Each of the two lengthwise seams of an IP54 trunking housing is a slit that stays 2 mm wide when its screws are tight, and needs a seal along its full 1270 mm; with two a section that is 2,400 a year. Measured from the row of screws, the flat face runs from 9.5 mm on the side of a metal heel, which must touch bare, to 6.5 on the other; the face across the slit stops at 5.5. Eleven M6 screws cross the slit, 95 from one end (the right-hand one, looking at the half that has the heel, with the heel below), then every 117.5 up to 1035, then at 1105 and 1175; the housing works from -15 °C to about 85 °C, and its halves close square on to the slit.

Nothing slides over the seal, so a flat strip of closed-cell EPDM foam is enough. At 3 mm thick it is squeezed by a third in the 2 mm slit, which seals without pushing hard on the screwed parts.

The strip is 15 mm wide. It ends flush with the far edge of the face and 1 mm short of the heel, so no foam gets under the metal contact. The screws pass through 7 mm holes, with 5 mm of foam on one side and 3 on the other, of which the slit squeezes 2, and the strip seals round each of them.

It is self-adhesive, so it stays in place while the housing is closed. The adhesive is on the side that goes on the heel's half; if the strip were stuck there by its other side, flush with the face, its holes would miss the screws. At 1270 mm it is too long for our steel-rule dies, so it is laser cut on its backing paper.

The model, in FreeCAD:

```python
"""Seam seal. x runs along the row of screws from mid-length, and the row is counted from the +x end.

y = 0 is the row, with the heel toward -y; z = 0 is the adhesive face.
"""

import FreeCAD as App
import Part
from FreeCAD import Vector

LENGTH = 1270
END = LENGTH / 2
AXIS_Z = 72  # middle of the bars
BAR_H = 95
WRAP_T = 0.5  # two layers of polyester film with their adhesive
WRAP_H = BAR_H + 2 * WRAP_T
LINER_T = WRAP_T
CORE_HALF = WRAP_H / 2 + 2 * LINER_T
DECK_Z = AXIS_Z - CORE_HALF  # far edge of the flat face, from the outer face of the nearer cover
M6_CLEAR = 7
SEAM_Z = 16.5  # from the outer face of the nearer cover
SEAM_COUNT = 6
SEAM_PITCH = 235  # from the near end; the last screw closes the row
SEAM_END_Y = END - 95  # the last screw
SEAM_Y = [*(n * SEAM_PITCH - SEAM_END_Y for n in range(SEAM_COUNT - 1)), SEAM_END_Y]
TIE_Y = [(a + b) / 2 for a, b in zip(SEAM_Y, SEAM_Y[1:])]
CLAMP_Y = sorted(SEAM_Y + TIE_Y)
SEAL_W, SEAL_T = 15, 3
SEAL_OFF = DECK_Z - SEAL_W / 2 - SEAM_Z  # its middle, from the row of screws

# Self-adhesive EPDM foam: the slit squeezes it by a third, square on, and it seals round each screw
seal = Part.makeBox(LENGTH, SEAL_W, SEAL_T, Vector(-END, SEAL_OFF - SEAL_W / 2, 0))
holes = [Part.makeCylinder(M6_CLEAR / 2, SEAL_T + 2, Vector(-y, 0, -1)) for y in CLAMP_Y]
seal = seal.cut(holes)

result = seal
Part.show(result)
```
